This part closes a toy's open-topped gear housing, carries the upper ends of three upright 2 mm shafts and keeps the motor down. Plan positions run from the drive shaft's axis, heights from the housing's rim. The rim is 27.7 mm wide, from y = -12.8 to 60.3, with an opening of 25.1 x 70.6 mm. The shafts stand at (0, 0), (-3.25, 11.55) and (-6.5, 23.1); their tops are at -9, -9.6 and +1, and the gears or collar on them end at -12.1, -12.6 and -2.6. The motor's flat top lies at -0.9 from y = 29.5 to 54.5, and its leads rise behind it at x = ±7. Screw bosses with 1.8 mm bores for 2.2 mm tapping screws stand at (0, -7.5), (8, 22) and (0, 62.3). The middle shaft can push sideways with 20 N, half of it here. Shafts turn at up to 625 rpm, in grease. Yearly need: 200,000.

Three shafts have to find their bores blind, so the order of entry shapes this part. A lip 4 mm deep, tapered 5 degrees, enters the housing before any shaft reaches its bore, and each bore opens in a funnel 3.6 mm wide.

I mould it in acetal, so that the shafts run directly in it. The plate is 1.5 mm thick. Posts 4.6 mm across hang down to 0.2 mm above each gear or collar, and so also limit how far it can rise. The longest is 12.4 mm. With 10 N about 10.7 mm below the plate, its root sees 107 N mm, or roughly 10 MPa. The bores are 2.2 mm at the mouth and narrow slightly upward for draft.

Two low ribs stop 0.2 mm above the motor. The notches for its leads are open at the rear edge, so the cover lifts off without unplugging anything.

The part in FreeCAD (millimetres):

```python
"""Gear cover. x and y run from the drive shaft's axis; z runs from the ground under the toy, so the housing's rim is at z = 43."""

import math
import FreeCAD as App
import Part
from FreeCAD import Vector

WALL = 1.5
CLEAR = 2.5
BOSS_D = 4.6
MODULE = 0.5
GEAR_TEETH = 16
CAM_TEETH = 80
SHAFT_D = 2
RUN_PLAY = 0.2
LEAD_IN = 0.7
RUN_BORE = SHAFT_D + RUN_PLAY
WORM_R = 2.5
LAY_DISTANCE = MODULE * (CAM_TEETH + GEAR_TEETH) / 2
LAY_X = -WORM_R - MODULE * GEAR_TEETH / 2
LAY_Y = math.sqrt(LAY_DISTANCE**2 - LAY_X**2)
IDLER_AT = (LAY_X / 2, LAY_Y / 2)
GEAR_W = 3.5
IDLER_W = 3
GEAR_Z = 27.4
CLUTCH_SPRING, SPRING_POCKET = (0.5, 4, 3, 6, 4.4), (4.3, 1)  # a spring: wire, outside, active coils, free and fitted length; 7.7 N
LAY_COLLAR = (4, 0.7)
MOTOR_FLATS = 15.1
MOTOR_L = 25
MOTOR_Y = 29.5
MOTOR_PLAY = 0.2
MOTOR_TAG_X = 7
HOUSING_Z, HOUSING_TOP, HOUSING_X, HOUSING_Y, HOUSING_WALL = 25.5, 43, 14, (-13, 60.5), 1.6
COVER_SCREWS = ((0, -7.5), (8, 22), (0, 62.3))
COVER_LIP = (1.2, 4)  # it enters the housing before any shaft enters the cover
MOTOR_Z = HOUSING_Z + WALL + MOTOR_FLATS / 2
WORM_WHEEL_Z = MOTOR_Z - GEAR_W / 2
SPRING_Z = WORM_WHEEL_Z + GEAR_W - SPRING_POCKET[1]
COLLAR_Z = SPRING_Z + CLUTCH_SPRING[4]


def slope(degrees):
    return math.tan(math.radians(degrees))


def post(x, y, d, z0, z1, draft=0.6):
    """A round post or core pin, d across at z1. A positive draft makes it thicker at z0, a negative one thinner."""
    height = abs(z1 - z0)
    return Part.makeCone(d / 2 + height * slope(draft), d / 2, height, Vector(x, y, z0), Vector(0, 0, z1 - z0))


def outline(x0, x1, y0, y1, z, radius=0):
    """A rectangular wire at height z, with rounded corners if it has a radius."""
    if not radius:
        return Part.makePolygon([Vector(x, y, z) for x, y in ((x0, y0), (x1, y0), (x1, y1), (x0, y1), (x0, y0))])
    corners = (
        (x1 - radius, y1 - radius, 0),
        (x0 + radius, y1 - radius, 90),
        (x0 + radius, y0 + radius, 180),
        (x1 - radius, y0 + radius, 270),
    )
    arcs = [Part.makeCircle(radius, Vector(x, y, z), Vector(0, 0, 1), a, a + 90) for x, y, a in corners]
    edges = []
    for previous, arc in zip(arcs[-1:] + arcs[:-1], arcs):
        edges += [Part.makeLine(previous.valueAt(previous.LastParameter), arc.valueAt(arc.FirstParameter)), arc]
    return Part.Wire(edges)


def block(x0, x1, y0, y1, z0, z1, radius=0, draft=1):
    """A block of that outline at z0, which tapers toward z1."""
    base = outline(x0, x1, y0, y1, z0, radius)
    if not draft:
        return Part.Face(base).extrude(Vector(0, 0, z1 - z0))
    inset = abs(z1 - z0) * slope(draft)
    end = outline(x0 + inset, x1 - inset, y0 + inset, y1 - inset, z1, max(radius - inset, 0))
    return Part.makeLoft([base, end], True, True)


def bearing(x, y, d, mouth, end, lead_in=LEAD_IN):
    """A shaft's bore, which narrows from a funnel at its mouth."""
    funnel = Part.makeCone(d / 2 + lead_in, d / 2 - 0.2, lead_in + 0.2, Vector(x, y, mouth), Vector(0, 0, end - mouth))
    return post(x, y, d, end, mouth, -0.55).fuse(funnel)


def inside(less, z0, z1, draft):
    """A block that is smaller than the housing's outline by less on each side."""
    return block(less - HOUSING_X, HOUSING_X - less, front + less, rear - less, z0, z1, 3 - less, draft)


(front, rear), (thick, deep), motor_top = HOUSING_Y, COVER_LIP, MOTOR_Z + MOTOR_FLATS / 2
mouths = ((0, 0, GEAR_Z + GEAR_W + 0.2), (*IDLER_AT, GEAR_Z + IDLER_W + 0.2), (LAY_X, LAY_Y, COLLAR_Z + LAY_COLLAR[1] + 0.2))

plate = inside(0.15, HOUSING_TOP, HOUSING_TOP + WALL, 0)
ear = Part.makeCylinder(3, WALL, Vector(*COVER_SCREWS[2], HOUSING_TOP))
cover = plate.fuse(ear).removeSplitter()

# the tapered lip that locates it
lip = inside(HOUSING_WALL, HOUSING_TOP, HOUSING_TOP - deep, 5).cut(inside(HOUSING_WALL + thick, HOUSING_TOP, HOUSING_TOP - deep, 0))
# they keep the motor down
ribs = [block(-6, 6, MOTOR_Y + y - 0.6, MOTOR_Y + y + 0.6, HOUSING_TOP, motor_top + MOTOR_PLAY, 0, 3) for y in (5, MOTOR_L - 5)]
posts = [post(x, y, BOSS_D, HOUSING_TOP, z) for x, y, z in mouths]
cover = cover.multiFuse([lip] + ribs + posts).removeSplitter()

bores = [bearing(x, y, RUN_BORE, z, HOUSING_TOP + WALL) for x, y, z in mouths]
holes = [Part.makeCylinder(CLEAR / 2, WALL, Vector(x, y, HOUSING_TOP)) for x, y in COVER_SCREWS]

# notches for the motor's leads, open so that the cover comes off past their plug
notch_y, notch_z = rear - MOTOR_Y - MOTOR_L, WALL + deep + 0.5
notches = [
    Part.makeBox(3, 2 * notch_y, 2 * notch_z, Vector(s * MOTOR_TAG_X - 1.5, rear - notch_y, HOUSING_TOP + WALL - notch_z))
    for s in (1, -1)
]
cover = cover.cut(bores + holes + notches).removeSplitter()

result = cover
Part.show(result)
```
